A drone's leg, a 20 mm tube, has to be fixed upright under the body's belly plate. With the plate's underside as datum, three M4 screws come down through it on a 17 mm radius at -30°, 90° and 210° and end about 7 mm below. An M4 cross bolt holds the tube, level along x and 16 mm below the plate. Standing loaded, the leg bends this joint with 28 N m about y, and a 3 g landing triples that. Mud, spray and washing are normal, and a bent leg must come out without touching the three screws. There are four legs per aircraft, so 2000 pieces a year.

Bending governs. The stem is 25 mm outside with a 20.2 mm bore, a section modulus of 880 mm³: 32 MPa standing and 95 MPa in the 3 g landing. That is comfortable for 6061.

The flange is 43 mm across and 6 thick, tapped M4 right through, so the screws from above need no nuts. Tipping about the flange's edge, the farthest screw takes about 0.6 kN standing and 1.7 kN in the landing.

Total length is 32 mm. A 2 mm floor stops the tube, which leaves 30 mm of grip, and a 16 mm hole goes through the floor. The cross hole is 4.5 mm, so one bolt frees the leg from its socket.

All of it is round apart from the holes, so it is turned from bar, drilled and tapped in a jig, and anodised against mud and spray.

The part in CadQuery (millimetres):

```python
"""Leg socket."""

import math
import cadquery as cq


def turned(x, y, angle):
    """The point (x, y), turned about the origin."""
    c, s = math.cos(math.radians(angle)), math.sin(math.radians(angle))
    return (x * c - y * s, x * s + y * c)


CLEAR = {3: 3.4, 4: 4.5, 5: 5.5}  # clearance holes
SOCKET_D, SOCKET_FLANGE, SOCKET_T, SOCKET_L, SOCKET_FLOOR, SOCKET_BORE = 25, 43, 6, 32, 2, 20.2
SOCKET_HOLES = [turned(17, 0, a) for a in (-30, 90, 210)]
LEG_BOLT = 14

SOCKET_OUTSIDE = [(SOCKET_D / 2 - 0.5, -SOCKET_L), (SOCKET_D / 2, 0.5 - SOCKET_L), (SOCKET_D / 2, -SOCKET_T - 1), (SOCKET_D / 2 + 1, -SOCKET_T),
                  (SOCKET_FLANGE / 2 - 0.5, -SOCKET_T), (SOCKET_FLANGE / 2, 0.5 - SOCKET_T), (SOCKET_FLANGE / 2, 0)]
SOCKET_INSIDE = [(SOCKET_BORE / 2 + 0.5, -SOCKET_L), (SOCKET_BORE / 2, 0.5 - SOCKET_L), (SOCKET_BORE / 2, -SOCKET_FLOOR), (8, -SOCKET_FLOOR), (8, 0)]

bolt_hole = (
    cq.Workplane("YZ", origin=(0, 0, -SOCKET_FLOOR - LEG_BOLT))
    .circle(CLEAR[4] / 2)
    .extrude(SOCKET_D, both=True)
)

socket = (
    cq.Workplane("XZ")
    .polyline([*SOCKET_OUTSIDE, *reversed(SOCKET_INSIDE)])
    .close()
    .revolve(360, (0, 0, 0), (0, 1, 0))
    .copyWorkplane(cq.Workplane("XY"))
    .pushPoints(SOCKET_HOLES)
    .hole(4)
    .cut(bolt_hole)
)

result = socket
```
